Central body of a 550 g folding camera drone, used outdoors in dry weather; 50,000 a year. Datum in mm: x from centreline, y aft, z above ground.
- Front arms: hinge feet 10 x 8.8 x 1.5, top z 42, at (±22,−36.5), turned 26°. Open arms point 31° ahead of square.
- Rear arms: 3 mm pin tips, z 24.2–28.4, at (±32,80.5). Open arms point 27° behind square.
- Arms are 13 wide. Stop them open against 15 N, 126 out in front, 110 behind. Thrust there: 2.8 N.
- Upper shell fixings: (±26,−58) z 53; (±14,88) z 60.
- Battery tray, z 18: (±17,−28), (±22.6,15).
- Belly cover, z 6.7: (±9,−36.5), (±22.9,68.8), (±33,90.9).
- Flight board, z 47: (±11,7), (±11,37). Satellite board, z 57: (10.6,79.6), (−10.6,58.4).
- Gimbal dampers, 3.6 necks: (±15,−69), (±15,−52); 14 motor at (0,−60).
- Battery enters from the tail: 39.4 wide, z 18–40.5, latching at y 93.3.
- Openings: memory card, left (+x) flank, y −35 to −20, up to z 9.2; rear arms' wires, both flanks, y 72.5–86.5, up to z 15; other leads through the deck, 22 wide at y −33 to −23 and 12.4 wide on to y −38.

Nearly everything fixes to this piece, so one moulding should hold all the positions. ABS is tough enough, and at 50,000 a year a mould pays.

I make it a box open below, under a 1.2 mm deck. The battery slides beneath the deck and the boards stand on posts above it. The side walls taper from about 1.7 mm at the deck to 1.0 mm at the lower rim, so the core draws straight out. The mould parts at the deck and steps down round the rear hinge blocks to their lower edges. I keep the flanks and the blocks' sides plain: decoration raised or sunk there by even 0.2 mm would lock in the steel, and cost a slide on each side.

The front hinge feet press into pockets in the deck, with 1 mm of plastic left below them. Ribs 2.3 mm thick stop the front arms. They reach 18.5 mm from the hinge, so a 15 N push gives 15 x 126/18.5 = 102 N; ending at 9 mm they would see twice that.

Behind, hollow blocks stand out from the flanks. Their 3.05 mm sockets take the pin tips, and their rear walls stop the arms. Ribs under the deck catch the battery's latches.

CAD program (CadQuery, mm):

```python
"""Hull."""

import math
import cadquery as cq

WALL = 1.2
DRAFT = 0.7  # degrees
FIT = 0.1  # between mouldings that lie against each other
SMALL, LARGE = 1.7, 2.0  # thread-forming screws
PILOT = {SMALL: 1.4, LARGE: 1.65}
BOSS = {SMALL: 3.6, LARGE: 4.2}
WELL = {SMALL: 3.7, LARGE: 4.3}
CLEAR = 0.2  # a screw's hole over its shank
FRONT_MOTOR, REAR_MOTOR = (130, -102), (130, 130)
FRONT_HINGE, REAR_HINGE = (22, -36.5), (32, 80.5)
FOLD = 115
YAW_Y = -60
KEEL_Z = 6.7
TRAY_Z = 18
DECK_Z = 42
CHIN_Z = 38
DECK_UNDER = DECK_Z - WALL
FLANK, TAIL_Y, BULKHEAD_Y, CHIN_Y = 23, 100, -42, -73.5
SHELL_ROWS = [((0, -79.5, 120), 57.3, (0, -62.5, 80)), ((22, -77.5, 14), 57.3, (17.5, -60.8, 4)), ((30.5, -71, 16), 57.3, (21, -58.5, 4)),
              ((38.3, -51, 40), 59.2, (26, -44, 60)), ((40.2, -20, 30), 59.6, (33, -18.5, 5)), ((35.5, -1, 30), 60.2, (22.5, 3, 20)),
              ((23.8, 27, 45), 65, (18.6, 22, 30)), ((FLANK, 62, 200), 66, (17.5, 60, 200)), ((FLANK, TAIL_Y, 8), 64.5, (16.3, 93, 7)),
              ((0, TAIL_Y + 2.5, 70), 66, (0, 97, 40))]
HULL_PLAN = [(FLANK, BULKHEAD_Y, 4), (FLANK, 2, 6), (27.2, 12, 6), (FLANK, 44, 30), (FLANK, TAIL_Y, 8)]
SHELF = [(0, -77.8, 0), (21.3, -75.8, 4), (24, CHIN_Y + 0.3, 0), (24, -60, 0), (36, -53, 0), (38, -24, 12), (29, -4, 10), (26, 12, 0)]
CHEEK = [(CHIN_Y + 0.3, DECK_Z), (CHIN_Y + 0.5, CHIN_Z), (-71, 35), (-71, 27), (-69.5, 19.5), (-65, 16), (-62.5, 14), (-57, 32), (-54, 38.5), (-50, DECK_UNDER), (-50, DECK_Z)]
CHEEK_LEAN = 0.6
BLOCK = [(FLANK - 1, 64.5, 0), (39, 71, 4), (41, 79, 6), (40.5, 92.8, 2), (FLANK - 1, 95, 0)]
BLOCK_Z, BLOCK_FALL = (22.4, 37.3), 15  # underside, top at the flank; the top falls outward, under the rear blades' tips
CARD_SLOT = (-35, -20, 9.2)  # y from, y to, top
TOWERS = [(26, -58, 53), (14, 88, 60)]  # the shell's screws: x, y, top
TRAY_SCREWS = [(17, -28), (22.6, 15)]
BELLY_SCREWS = [(9, -36.5), (22.9, 68.8), (33, 90.9)]
DECK_WINDOW, WINDOW_BAY = (11, -33, -23), (6.2, -38)  # half width, y from, y to; its bay for the video module's leads
ARM_PLAY = 0.3  # between the arm's rim and its floor; heights are from the rim
PIN_D = 3
PIN_TOP = 21.4
CLIP = (2.3, 6, 0.6)  # DIN 6799: groove, outside, thickness
COLLAR = (7.4, 1.2)  # it lengthens the arm's upper bearing
SEAT_FOOT = (10, 8.8, 1.5)
SEAT_GRIP = 0.02
ARM_HIGH = 15.2
CLIP_Z = ARM_HIGH + COLLAR[1]
SOCKET_Z = CLIP_Z + CLIP[2] + 0.2


def heading(hinge, motor):
    """Heading of an arm."""
    return math.degrees(math.atan2(motor[1] - hinge[1], motor[0] - hinge[0]))


FRONT_HEADING, REAR_HEADING = heading(FRONT_HINGE, FRONT_MOTOR), heading(REAR_HINGE, REAR_MOTOR)
ARMS = {
    "front": dict(hinge=FRONT_HINGE, z=DECK_Z + ARM_PLAY, heading=FRONT_HEADING, fold=FOLD),
    "rear": dict(hinge=REAR_HINGE, z=KEEL_Z + ARM_PLAY, heading=REAR_HEADING, fold=-FOLD),
}
GIMBAL_D = 14
DAMPERS = [(15, -69), (15, -52)]
DAMPER_NECK = 3.6
PACK_HALF = 19.8
PACK_Y = (-19, TAIL_Y + 5)
BARB = (0.8, 93.3)
BARB_PLAY = 0.4
LEAD_IN = (1.6, 0.7)  # on the pack's nose and the bay's mouth: long, high
FLIGHT_AT = (0, 22, 47)
FLIGHT_HOLES = (11, 15)
GPS_AT = (0, 69, 57)
GPS_HOLES = 10.6

LEVEL = cq.Plane.named("XY")
SIDE = cq.Plane.named("YZ")  # outlines in (y, z), extruded along x
AHEAD = cq.Plane.named("XZ")  # outlines in (x, z), extruded along -y


def rise(angle=DRAFT):
    return math.tan(math.radians(angle))


def sides(points):
    """Points on the left, and their mirror images."""
    return [(s * p[0], *p[1:]) for p in points for s in (1, -1)]


def mirrored(half):
    return [(-p[0], *p[1:]) for p in reversed(half)]


def both(half):
    """A symmetric outline from its left half, front to rear."""
    return half + mirrored([p for p in half if p[0]])


def rect(x0, x1, y0, y1, r=0):
    (x0, x1), (y0, y1) = sorted((x0, x1)), sorted((y0, y1))
    return [(x0, y0, r), (x1, y0, r), (x1, y1, r), (x0, y1, r)]


def inward(points, by):
    """The corners (x, y, radius) of an outline, moved inward."""
    flat = [cq.Vector(p[0], p[1], 0) for p in points]
    hand = math.copysign(1, sum(a.cross(b).z for a, b in zip(flat, flat[1:] + flat[:1])))
    out = []
    for k, p in enumerate(flat):
        a, b = (p - flat[k - 1]).normalized(), (flat[(k + 1) % len(flat)] - p).normalized()
        q = p + cq.Vector(-a.y - b.y, a.x + b.x, 0) * (hand * by / (1 + a.dot(b)))
        r = points[k][2] if len(points[k]) > 2 else 0
        out.append((q.x, q.y, r and max(r - by * math.copysign(1, hand * a.cross(b).z), 0.2)))
    return out


def ring(points, heights):
    """A closed wire through corners (x, y, radius), each at its own height."""
    at, edges, ends = [cq.Vector(p[0], p[1], z) for p, z in zip(points, heights)], [], []
    for k, p in enumerate(at):
        a, b, r = (at[k - 1] - p).normalized(), (at[(k + 1) % len(at)] - p).normalized(), points[k][2]
        half = a.getAngle(b) / 2
        ends.append((p + a * (r / math.tan(half)), p + (a + b).normalized() * (r / math.sin(half) - r), p + b * (r / math.tan(half))) if r else (p, p, p))
    for k, (start, middle, end) in enumerate(ends):
        if points[k][2]:
            edges.append(cq.Edge.makeThreePointArc(start, middle, end))
        if (ends[(k + 1) % len(at)][0] - end).Length > 1e-4:
            edges.append(cq.Edge.makeLine(end, ends[(k + 1) % len(at)][0]))
    return cq.Wire.assembleEdges(edges)


def outline(points, z=0, inset=0, on=LEVEL):
    return ring(inward(points, inset), [z] * len(points)).moved(cq.Location(on))


def turned(points, angle, about=(0, 0)):
    c, s = math.cos(math.radians(angle)), math.sin(math.radians(angle))
    return [(about[0] + p[0] * c - p[1] * s, about[1] + p[0] * s + p[1] * c, *p[2:]) for p in points]


def twin(points):
    """An outline on the left and its mirror image."""
    return [points, mirrored(points)]


def bodies(solids):
    return cq.Workplane(obj=cq.Compound.makeCompound(solids))


def pad(points, z0, z1, inset=0, draft=DRAFT, on=LEVEL):
    """An outline, or a list of them, drawn at z0 and extruded to z1, narrowing by the draft."""
    shapes = points if isinstance(points[0], list) else [points]
    if not draft:
        return bodies([cq.Solid.extrudeLinear(outline(p, z0, inset, on), [], on.zDir * (z1 - z0)) for p in shapes])
    ends = ((z0, inset), (z1, inset + abs(z1 - z0) * rise(draft)))
    return bodies([cq.Solid.makeLoft([outline(p, *end, on) for end in ends], True) for p in shapes])


def posts(places, d, z0, z1, draft=DRAFT):
    """Round bosses of diameter d at z0, narrowing toward z1."""
    high, small = abs(z1 - z0), d / 2 - abs(z1 - z0) * rise(draft)
    way = cq.Vector(0, 0, math.copysign(1, z1 - z0))
    feet = [cq.Vector(p[0], p[1], z0) for p in places]
    return bodies([cq.Solid.makeCone(d / 2, small, high, p, way) if draft else cq.Solid.makeCylinder(d / 2, high, p, way) for p in feet])


def bores(places, d, z0, z1, draft=0):
    return posts(places, d, z0, z1, draft)


def mouths(places, d, z, way, lead=0.3):
    """Lead-in chamfers of holes that run from z along way (1 or -1)."""
    return posts(places, d + 2 * lead, z, z + way * (lead + 0.1), 45)


def pilots(body, places, screw, z, way, deep):
    return body.cut(bores(places, PILOT[screw], z, z + way * deep, 0.55)).cut(mouths(places, PILOT[screw], z, way, 0.25))


def wells(body, places, screw, z0, z1):
    """Hollow towers from the outer face z0 to z1, in which screw heads sink."""
    way = math.copysign(1, z1 - z0)
    return (
        body.union(posts(places, WELL[screw] + 2, z1, z0, -DRAFT))
        .cut(bores(places, WELL[screw], z1 - way * WALL, z0 - way, -DRAFT))
        .cut(bores(places, screw + CLEAR, z0, z1))
    )


def across(points, x0=-60, x1=60):
    return pad(points, x0, x1, draft=0, on=SIDE)


def notch(a0, a1, z0, z1, lean=3):
    """A window's outline, open at z0 and narrowing toward z1."""
    by = abs(z1 - z0) * rise(lean)
    return [(a0, z0), (a1, z0), (a1 - by, z1), (a0 + by, z1)]


def lead_in(y, along, z, into, longer=1):
    """A chamfer across the edge at (y, z); the piece lies along and into from it (1 or -1)."""
    long, high = along * LEAD_IN[0] * longer, into * LEAD_IN[1]
    return across([(y - long / 4, z + high * 1.25), (y + long * 1.25, z - high / 4), (y - long / 4, z - high / 4)])


PLAN = both([r[0] for r in SHELL_ROWS])
HULL = both(HULL_PLAN)
KEEL_INSET = (DECK_Z - KEEL_Z) * rise(0.55)


def pin_sockets(body, arm, cored_to):
    """The holes that take the tops of two hinge pins."""
    places, mouth = sides([arm["hinge"]]), arm["z"] + SOCKET_Z
    return (
        body.cut(bores(places, PIN_D + 0.05, mouth, arm["z"] + PIN_TOP + 0.2))
        .cut(bores(places, PIN_D - 0.4, mouth, cored_to, DRAFT))
        .cut(mouths(places, PIN_D + 0.05, mouth, 1, 0.4))
    )


def seat_heading(arm):
    """The hinge's foot is turned midway between the open and the folded arm."""
    return arm["heading"] + arm["fold"] / 2


FOOT_PLAN = rect(-SEAT_FOOT[0] / 2, SEAT_FOOT[0] / 2, -SEAT_FOOT[1] / 2, SEAT_FOOT[1] / 2, 1.5)


def foot_plans(arm):
    return twin(turned(FOOT_PLAN, seat_heading(arm), arm["hinge"]))


def seat_pockets(body, arm):
    """They take the feet of two hinge seats."""
    floor = arm["z"] - ARM_PLAY
    return (
        body.cut(pad(foot_plans(arm), floor, floor - SEAT_FOOT[2], SEAT_GRIP, 0))
        .cut(pad(foot_plans(arm), floor, floor - 0.35, -0.3, 45))
    )


BLOCK_PANEL = [(25.5, 68.5, 1), (37, 73.2, 3), (38.8, 79.4, 5), (38.4, 90.8, 1.5), (25.5, 92.3, 1)]
BLOCK_INSIDE = [(FLANK + 0.1, 66.7, 0), (38.1, 72, 3), (39.8, 79.1, 4.8), (39.3, 91.3, 1), (FLANK + 0.1, 93.3, 0)]
BLOCK_GUSSET = [(FLANK - 1, BLOCK_Z[1] - 1.1), (FLANK + 1.2, BLOCK_Z[1] - 1.1), (FLANK, DECK_Z), (FLANK - 1, DECK_Z)]


def block_top(x):
    return BLOCK_Z[1] - (abs(x) - FLANK) * rise(BLOCK_FALL)


def block_ring(points, inset, drop):
    """An outline, moved inward, that lies by drop under the block's top."""
    points = inward(points, inset)
    return ring(points, [block_top(p[0]) - drop for p in points])


def block_bodies(points, inset, drop, z0=BLOCK_Z[0]):
    """Left and right, an outline drawn with draft from z0 to the block's top, less drop."""
    return bodies([cq.Solid.makeLoft([outline(p, z0, inset), block_ring(p, inset + 0.2, drop)], True) for p in twin(points)])


def hinge_blocks(body):
    """The outside of the rear hinge blocks."""
    for block, panel in zip(twin(BLOCK), twin(BLOCK_PANEL)):
        body = body.union(cq.Solid.makeLoft([outline(block, BLOCK_Z[0]), block_ring(block, 0.2, 1), block_ring(block, 1, 0)], True))
        body = body.union(cq.Solid.makeLoft([block_ring(panel, 0, 0.1), block_ring(panel, 0.25, -0.3)], True))
    return body.union(pad(twin(BLOCK_GUSSET), -BLOCK[-1][1] + 3.2, -BLOCK[0][1] - 2.2, draft=0, on=AHEAD))


TRAY_WALL_Y = (PACK_Y[0] - BARB_PLAY - 3.15, PACK_Y[0] - BARB_PLAY - 1.65)

rear = ARMS["rear"]
cheeks = (
    pad(PLAN, DECK_Z, 12, draft=math.degrees(math.atan(CHEEK_LEAN / 30)))
    .cut(pad(PLAN, 11, DECK_UNDER, CHEEK_LEAN + 1, 0.55))
    .intersect(across(CHEEK))
)
stop = turned([(7, 6.55), (11.2, 6.55), (11.2, 7.9)], rear["heading"], rear["hinge"])
in_blocks = (
    posts(sides(BELLY_SCREWS[1:]), BOSS[LARGE], KEEL_Z, DECK_Z, -0.55)
    .union(posts(sides([REAR_HINGE]), 6, rear["z"] + SOCKET_Z, DECK_Z, -DRAFT))
    .union(pad(twin([(33, 92.4), *stop[:2], (38.3, 92)]), BLOCK_Z[0], DECK_Z, draft=-0.55))
    .cut(pad(twin([(x, block_top(x) - WALL / 2) for x in (15, 45)] + [(45, 50), (15, 50)]), -TAIL_Y, -60, draft=0, on=AHEAD))
)

hull = pad(HULL, DECK_Z, KEEL_Z, draft=0.55).union(
    pad([both(SHELF), both([(15, TAIL_Y - 3, 0), (15, TAIL_Y + 0.8, 0), SHELL_ROWS[-1][0]])], DECK_Z, DECK_UNDER, draft=0)
)
hull = hinge_blocks(hull)  # their sides and the flanks stay plain, so that they draw from the mould
hull = (
    hull.cut(block_bodies(BLOCK_INSIDE, 0, WALL + 0.05))
    # the block's rear wall runs down to the belly, which is screwed to it, and stops the open arm
    .union(pad(twin([(FLANK - 1, 93.45), (33, 92.2), *stop, (FLANK - 1, 94.9)]), BLOCK_Z[0], KEEL_Z + FIT, draft=0.55))
    .union(pad(twin([(FLANK - 1, 64.6), (25.5, 65.9), (25.5, 67.3), (FLANK - 1, 66.2)]), BLOCK_Z[0], KEEL_Z + FIT, draft=0.55))
    .union(pad(twin(turned(rect(9, 18.5, -8.85, -6.55), FRONT_HEADING, FRONT_HINGE)), DECK_Z, DECK_Z + 2.6, draft=0))  # the front arms' stops, backed by the shell
    .cut(pad(HULL, KEEL_Z, DECK_UNDER, KEEL_INSET + 1, 0.55))
    .cut(pad(notch(-PACK_HALF - 1.4, PACK_HALF + 1.4, KEEL_Z - 1, DECK_UNDER, 1.5), -TAIL_Y - 1, -BARB[1] - 1.85, draft=0, on=AHEAD))
    .cut(across(notch(*CARD_SLOT[:2], KEEL_Z - 1, CARD_SLOT[2]), FLANK - 3, FLANK + 1))
    .cut(across(notch(REAR_HINGE[1] - 8, REAR_HINGE[1] + 6, KEEL_Z - 1, 15), -FLANK - 0.5, FLANK + 0.5))  # the rear arms' wires
    .union(cheeks)
)

# under the deck
catch = rect(PACK_HALF + 0.1, FLANK - 0.9, BARB[1] + 0.05, BARB[1] + 1.95)
webs = [rect(x, far, y - 0.7, y + 0.7) for (x, y), far in zip(TRAY_SCREWS, (FLANK - 0.8, 25.8))]
x, y = BELLY_SCREWS[1]
hull = (
    hull.union(pad([p for rib in (catch, *webs) for p in twin(rib)], DECK_UNDER, TRAY_Z + FIT, draft=0.55))
    .union(pad(twin(rect(BELLY_SCREWS[0][0] - 0.8, BELLY_SCREWS[0][0] + 0.8, BULKHEAD_Y + 0.7, BELLY_SCREWS[0][1])), DECK_UNDER, KEEL_Z + 0.5, draft=0.55))
    .union(posts(sides(TRAY_SCREWS), BOSS[LARGE], TRAY_Z, DECK_UNDER, -0.55))
    .union(posts(sides(BELLY_SCREWS[:1]), BOSS[LARGE], KEEL_Z, DECK_UNDER, -0.55))
    .union(in_blocks)
    .union(pad(twin(rect(x - 2.2, FLANK - 0.8, y - 2.2, y + 2.2, 0.4)), KEEL_Z, DECK_UNDER, draft=-0.55))
)
hull = pin_sockets(hull, rear, block_top(REAR_HINGE[0]) - WALL - 0.4)
hull = (
    hull.union(pad(foot_plans(ARMS["front"]), DECK_UNDER, DECK_Z - SEAT_FOOT[2] - 1, -WALL))
    # they back the top of the battery tray's front wall
    .union(pad(twin(rect(DECK_WINDOW[0] + 0.3, DECK_WINDOW[0] + 1.7, TRAY_WALL_Y[0] - 4, TRAY_WALL_Y[0] + FIT)), DECK_UNDER, DECK_UNDER - 4))
    .cut(lead_in(SHELL_ROWS[-1][0][1], -1, DECK_UNDER, 1, 1.5))
)
hull = pilots(hull, sides(TRAY_SCREWS), LARGE, TRAY_Z, 1, 6)
hull = pilots(hull, sides(BELLY_SCREWS), LARGE, KEEL_Z, 1, 8)
hull = (
    hull.cut(bores(sides(TRAY_SCREWS), 2.4, DECK_Z, TRAY_Z + 7.5, 0.55))
    .cut(bores(sides(BELLY_SCREWS[:1]), 2.6, DECK_Z, KEEL_Z + 9.5, 0.55))
)

# on the deck
hull = seat_pockets(hull, ARMS["front"])
for x, y, top in TOWERS:
    hull = wells(hull, sides([(x, y)]), LARGE, DECK_UNDER, top)
board_posts = [(x, FLIGHT_AT[1] + y) for x, y in sides([FLIGHT_HOLES, (FLIGHT_HOLES[0], -FLIGHT_HOLES[1])])]
gps_posts = [(x, GPS_AT[1] + x) for x in (GPS_HOLES, -GPS_HOLES)]
for places, top in ((board_posts, FLIGHT_AT[2]), (gps_posts, GPS_AT[2])):
    hull = hull.union(posts(places, BOSS[SMALL], top, DECK_Z, -DRAFT))
    hull = pilots(hull, places, SMALL, top, -1, 5)
lip = FLANK - WALL - FIT
hull = (
    hull.union(pad([*twin(rect(lip - 1, lip, 64, 82)), rect(-5, 5, TAIL_Y - 0.5, TAIL_Y + 0.5)], DECK_Z, DECK_Z + 1.5, draft=0))  # lips that locate the shell
    .cut(pad(rect(-DECK_WINDOW[0], DECK_WINDOW[0], *DECK_WINDOW[1:], 2), DECK_UNDER, DECK_Z, draft=0))
    .cut(pad(rect(-WINDOW_BAY[0], WINDOW_BAY[0], WINDOW_BAY[1], DECK_WINDOW[2], 1), DECK_UNDER, DECK_Z, draft=0))
    .cut(bores([(0, YAW_Y)], GIMBAL_D + 5, DECK_UNDER, DECK_Z))
    .cut(bores(sides(DAMPERS), DAMPER_NECK, DECK_UNDER, DECK_Z))
)

result = hull
```
